The rings of a fan guard are carried by four arms, 90° apart. Halfway between arms the rings are free, and a hand could push them apart until a 12 mm finger gets through; the gaps are 7.5 mm. Design the piece that ties them together there.

From the fan's axis and the panel's outer face, the rings, all of 3 mm wire, are:
- eight at radii 52.5 to 126, in steps of 10.5, undersides at height 47
- six of radius 136.5, centred at heights 8.5 to 39.5, and one more at 48.3.

They are welded to this piece, those six from inside, the rest on its outer side. The motor ends at height 43. One of the four also has two 6 mm fan leads tied to it, near radius 100. Air must pass. 6,000 a year.

This piece only has to keep rings at their spacing, so it is one wire with one bend. It runs outward under nine rings and turns down outside six, so it touches all fifteen.

At the outer rings the arms are 2π × 136.5 / 4 = 214 mm apart. With a spoke halfway, two rings pushed apart can spread only over the 107 mm between arm and spoke, and give about an eighth as much there.

The wire is 4 mm thick against the rings' 3, which makes it (4/3)⁴ = 3.2 times as stiff. It lies between heights 43 and 47, level with the motor's face.

Each end runs 3 mm past the centre of its last ring, so that the weld has wire on both sides. The lower end stops 5.5 mm above the panel and needs no fastening there. C10C is low in carbon and resistance-welds well; the wire is coated with the welded guard.

The part in FreeCAD (millimetres):

```python
"""Guard spoke."""

import FreeCAD as App
import Part
from FreeCAD import Vector

MOTOR_FACE = 43
RING_WIRE, ARM_WIRE, ARM_SPAN, SET_DOWN = 3, 4, 10.5, 0.045  # the welder sets crossing wires down into each other
FACE_RINGS = [42 + 10.5 * i for i in range(9)]
GUARD_TOP = MOTOR_FACE + ARM_WIRE
FACE_RING_HEIGHT = GUARD_TOP + RING_WIRE / 2 - SET_DOWN
OUTER_RING, OUTER_RING_HEIGHTS = 136.5, [FACE_RING_HEIGHT - 0.2] + [8.5 + 6.2 * i for i in range(6)]  # one on the corner, six inside the legs
ARM_BEND = ARM_SPAN / 2
SPOKE_LEG = OUTER_RING + (RING_WIRE + ARM_WIRE) / 2 - SET_DOWN
ARM_TOP = GUARD_TOP - ARM_WIRE / 2
SPOKE = [Vector(FACE_RINGS[1] - 3, 0, ARM_TOP), Vector(SPOKE_LEG, 0, ARM_TOP), Vector(SPOKE_LEG, 0, OUTER_RING_HEIGHTS[1] - 3)]

start, corner, end = SPOKE
bend_start = corner - Vector(ARM_BEND, 0, 0)
bend_centre = bend_start - Vector(0, 0, ARM_BEND)

arm = Part.makeCylinder(ARM_WIRE / 2, bend_start.x - start.x, start, Vector(1, 0, 0))
section = Part.Face(Part.Wire(Part.makeCircle(ARM_WIRE / 2, bend_start, Vector(1, 0, 0))))
bend = section.revolve(bend_centre, Vector(0, 1, 0), 90)
leg = Part.makeCylinder(ARM_WIRE / 2, bend_centre.z - end.z, end)

result = arm.multiFuse([bend, leg]).removeSplitter()
Part.show(result)
```
